This ring is the base of a wire basket, and everything in the basket hangs on it. Measured from the middle of the basket's plan and the cabinet floor, four snap fittings hold it at x = ±141.5, y = ±160, z = 23.5 mm. Their mouths are 3.7 mm wide and spring open by 0.8 mm. Twenty floor wires, 286 mm long, lie across its sides at 20 mm pitch, from y = -190 to 190, and bring 128 N, evenly spread. Six 4.2 mm uprights touch its sides from inside, with axes at x = ±137.15 and y = 0 and ±140; two 4.5 mm posts stand on its front at x = ±84, y = -207.5. The rear may reach y = 225. The air is damp, and 60,000 are needed a year.

The snap fittings settle the wire: 4.5 mm passes a 3.7 mm mouth that opens by 0.8, and is then caught. The uprights agree, since 137.15 + 2.1 + 2.25 puts the side's axis at 141.5.

Each side carries 64 N between two supports. Half of that, 32 N, acts on average 100 mm from the middle and is held at 160, so the wire sees 32 x 60 = 1920 N·mm, or 215 MPa. S355 wire yields at 355, before the uprights bring in any help from above.

The ring is a flat rectangle, 283 x 415 mm on its axis, bent from coil on a wire former. Its corners have an 8 mm radius, 5.75 mm inside, which is more than one wire diameter. The ends meet in the middle of the back for a butt weld, away from bends and fittings. Chrome plating protects it once the basket is welded.

The model, in OpenSCAD:

```openscad
// Bottom frame.

$fn = 96;

WIRE = 4.5; // diameter
WIDTH = 283;
DEPTH = 415;
SIDE = WIDTH / 2;
FRONT = -DEPTH / 2;
BACK = DEPTH / 2;
FRAME_Z = 23.5;
CORNER_R = 8;

eps = 0.01;

module corner() {
    rotate_extrude(angle = 90)
        translate([CORNER_R, 0])
            circle(d = WIRE);
}

// butt welded at the back
module wire() {
    // sides
    for (x = [-SIDE, SIDE])
        translate([x, FRONT + CORNER_R - eps, 0])
            rotate([-90, 0, 0])
                cylinder(d = WIRE, h = DEPTH - 2 * CORNER_R + 2 * eps);

    // front and back
    for (y = [FRONT, BACK])
        translate([-SIDE + CORNER_R - eps, y, 0])
            rotate([0, 90, 0])
                cylinder(d = WIRE, h = WIDTH - 2 * CORNER_R + 2 * eps);

    // corners
    translate([SIDE - CORNER_R, BACK - CORNER_R, 0]) corner();
    translate([-SIDE + CORNER_R, BACK - CORNER_R, 0]) rotate(90) corner();
    translate([-SIDE + CORNER_R, FRONT + CORNER_R, 0]) rotate(180) corner();
    translate([SIDE - CORNER_R, FRONT + CORNER_R, 0]) rotate(270) corner();
}

translate([0, 0, FRAME_Z]) wire();
```
